Outer stage of a two-stage telescopic boom for a glass lifter. Positions run along the boom from its pivot, heights square to it.

Inside slides a tube 80 wide and 120 high, centred 175 above the pivot, with 800 travel. It needs at least 9 mm above and below for pads and shims, and 4.5 at each side. The pads are 8.2 thick above and below and 3 at the sides; the shims, drawn 1.5 thick, are chosen to suit the two tubes. Drawn in, its tail is at -205 and the first fitting on it at 1,200. Your tail may not pass -230, because it swings over the console.

Cheek plates, set to suit your width up to 110, are welded to the flanks back from 610. At full stretch the front pads, 100 long and centred at 1,040, press with 24 kN and the rear pads, at 645, with 20 kN the other way.

The upper and lower front pads take M6 screws at 1,010, 16 either side of the middle. The side pads are held by 25 mm plugs at 1,060, 206 high, in the middle of a 60 mm long collar that is welded round the mouth. Outdoors; 60 a year.

A rolled hollow section saves welding four long seams and keeps the bore straight for the pads. It has one seam of its own, though, and the bead inside can stand 1 mm or more into the bore. The rear pads, on their shims, have only 0.3 mm of play above and below and 0.5 at the sides, and would jam on it. So the bead is ground flush over the whole length once the tube is sawn, before anything is fitted; from both ends that is a reach of about 650. 150 x 100 x 5 in S355 leaves 140 x 90 inside: 10 above and below the sliding tube and 5 at each side, just over what the pads need. Those are nominal gaps: rolling tolerances on the two tubes can bring them down to 8.4 and 3.7, which misses the 9 and 4.5 asked for. The bare pads still go in, with 0.2 and 0.7 to spare, so such a pair of tubes must have no shims above and below and thinner ones at the sides.

At the rear pads, just ahead of the cheeks, bending is 24 kN x 0.395 m = 9.5 kN m. The section has about 96 cm³, so the stress is about 100 MPa, which leaves room for shocks and for the welds at the cheeks.

It is sawn 1,305 long, from -215 to 1,090. The tail covers the inner tube when drawn in and stays inside its swing limit. The mouth reaches to the end of the front pads and stops 110 short of the first fitting.

Drilling is all near the mouth, where the moment has fallen away: two 6.6 holes through top and bottom for the pad screws, and one 25 mm hole through both flanks for the plugs.

The part in FreeCAD (millimetres):

```python
"""Boom tube."""

import FreeCAD as App
import Part
from FreeCAD import Vector

CLEAR = {3: 3.4, 5: 5.5, 6: 6.6, 8: 9, 10: 11, 12: 13}  # clearance holes by thread
BOOM_Z, BOOM_H, BOOM_W, BOOM_WALL, BOOM_TAIL, BOOM_MOUTH = 175, 150, 100, 5, -215, 1090
COLLAR_L = 60
COLLAR_X = BOOM_MOUTH - COLLAR_L / 2
MOUTH_PAD_L = 100
MOUTH_PAD_X, MOUTH_PAD_SCREWS = BOOM_MOUTH - MOUTH_PAD_L / 2, [(-30, -16), (-30, 16)]
PLUG_Z = 206
PLUG_D = 25


def rounded_bar(w, h, r, x0, x1, z=0):
    bar = Part.makeBox(x1 - x0, w, h, Vector(x0, -w / 2, z - h / 2))
    long_edges = [e for e in bar.Edges if abs(e.tangentAt(e.FirstParameter).x) > 0.99]
    return bar.makeFillet(r, long_edges)


def tube(w, h, wall, x0, x1, z=0):
    """Cold-formed hollow section to EN 10219."""
    outer = rounded_bar(w, h, 2 * wall, x0, x1, z)
    inner = rounded_bar(w - 2 * wall, h - 2 * wall, wall, x0, x1, z)
    return outer.cut(inner)


def round_bar(d, start, end):
    run = Vector(*end) - Vector(*start)
    return Part.makeCylinder(d / 2, run.Length, Vector(*start), run)


def make_boom_tube():
    boom = tube(BOOM_W, BOOM_H, BOOM_WALL, BOOM_TAIL, BOOM_MOUTH, BOOM_Z)  # the seam's inner bead is ground flush from end to end, for the pads
    for x, y in MOUTH_PAD_SCREWS:
        boom = boom.cut(round_bar(CLEAR[6], (MOUTH_PAD_X + x, y, BOOM_Z - BOOM_H), (MOUTH_PAD_X + x, y, BOOM_Z + BOOM_H)))
    return boom.cut(round_bar(PLUG_D, (COLLAR_X, -BOOM_W, PLUG_Z), (COLLAR_X, BOOM_W, PLUG_Z)))


result = make_boom_tube()
Part.show(result)
```
